Under the print head of a wall printer a floor must carry the small equipment, inside a cover 100 mm wide and 110 mm deep. Positions are x from the middle and y back from the front, in mm. It hangs from the 8 mm thick lower edge of a front plate by M4 screws at x ±35, y 4. Below it hang a 0.4 kg lamp, on M4 pillars at x -22, y 31 and 91, and a sensor bracket, on M3 screws at x 0 and 36, y 60. Above stand a circuit board, on M3 pillars at x -42 and 22, y 73 and 105, and a light bracket, on M3 screws at x 11 and 25, y 53. All the pillars have 5 mm studs; the head accelerates at 3 m/s², and 300 floors are needed a year.

Everything here is a hole in one flat face, so a laser-cut plate, drilled and tapped in a jig, is enough. I make it 5 mm thick because the pillar studs are 5 mm long: they get thread over their whole length and do not stick out on the other side. That thickness also gives the bracket screws a proper thread without loose nuts.

In 6061 it weighs about 0.15 kg; steel would weigh nearly three times as much on a moving head. It is 99.4 mm wide, so it clears the cover by 0.3 mm, and 110 mm deep.

Only the front edge is held. The lamp's 5 N at full acceleration, acting 61 mm behind that edge, pries with 5 x 61/4 = 76 N on the pair, which is small for two M4 screws. Those two holes are clear; all the others are tapped. The plate is tumbled and anodised.

The part in FreeCAD (millimetres):

```python
"""Head floor. Here y points forward, so the brief's distances back from the front are negative; the upper face lies at z = -50."""

import FreeCAD as App
import Part
from FreeCAD import Vector

X = Vector(1, 0, 0)
Y = Vector(0, 1, 0)
Z = Vector(0, 0, 1)
SIDES = (-1, 1)
CLEAR = {3: 3.4, 4: 4.5, 5: 5.5, 6: 6.6, 8: 8.5}
HEAD_W, HEAD_DOWN, HEAD_L, HEAD_T, FLOOR_T = 100, 50, 110, 8, 5
NOZZLE_BODY = 22
DAMPER = (30, 7, 36)
HOLDER_X = 18
HOLDER_FOOT = 20
HOLDER_SCREWS = 14
DAMPER_BACK = -HEAD_T - NOZZLE_BODY - DAMPER[2]
FLOOR_SCREWS = 70
LAMP_X = -22
LAMP_Y = -61
LAMP_SCREWS = 60
SONAR_BRACKET_X = 18
SONAR_SCREWS = (36, 16)
LOW_SONAR_Y = -44  # forward and beside the lamp, so that only the wall lies in its beam
HEAD_BOARD_AT = Vector(-10, -89, -HEAD_DOWN)
HEAD_HOLES = [Vector(x * 32, y * 16, 0) for x in SIDES for y in SIDES]


def pair(middle, way, apart):
    return [Vector(*middle) + way * (s * apart / 2) for s in SIDES]


def shifted(datum, points):
    return [datum + p for p in points]


FLOOR_SPOTS = pair((0, -HEAD_T / 2, -HEAD_DOWN), X, FLOOR_SCREWS)
LAMP_SPOTS = pair((LAMP_X, LAMP_Y, -HEAD_DOWN), Y, LAMP_SCREWS)
HOLDER_FEET = pair((HOLDER_X, DAMPER_BACK + HOLDER_FOOT - 7, -HEAD_DOWN), X, HOLDER_SCREWS)
SONAR_FEET = pair((SONAR_BRACKET_X, LOW_SONAR_Y - SONAR_SCREWS[1], -HEAD_DOWN - FLOOR_T), X, SONAR_SCREWS[0])


def holes(points, way, d, depth):
    return [Part.makeCylinder(d / 2, depth, p, way) for p in points]


width = HEAD_W - 0.6
floor = Part.makeBox(width, HEAD_L, FLOOR_T, Vector(-width / 2, -HEAD_L, -HEAD_DOWN - FLOOR_T))
floor = floor.makeFillet(2, [e for e in floor.Edges if e.BoundBox.ZLength > FLOOR_T / 2])

cutters = holes(FLOOR_SPOTS, -Z, CLEAR[4], FLOOR_T)
cutters += holes(LAMP_SPOTS, -Z, 4, FLOOR_T)
cutters += holes(shifted(HEAD_BOARD_AT, HEAD_HOLES) + HOLDER_FEET, -Z, 3, FLOOR_T)
cutters += holes(SONAR_FEET, Z, 3, FLOOR_T)

result = floor.cut(cutters)
Part.show(result)
```
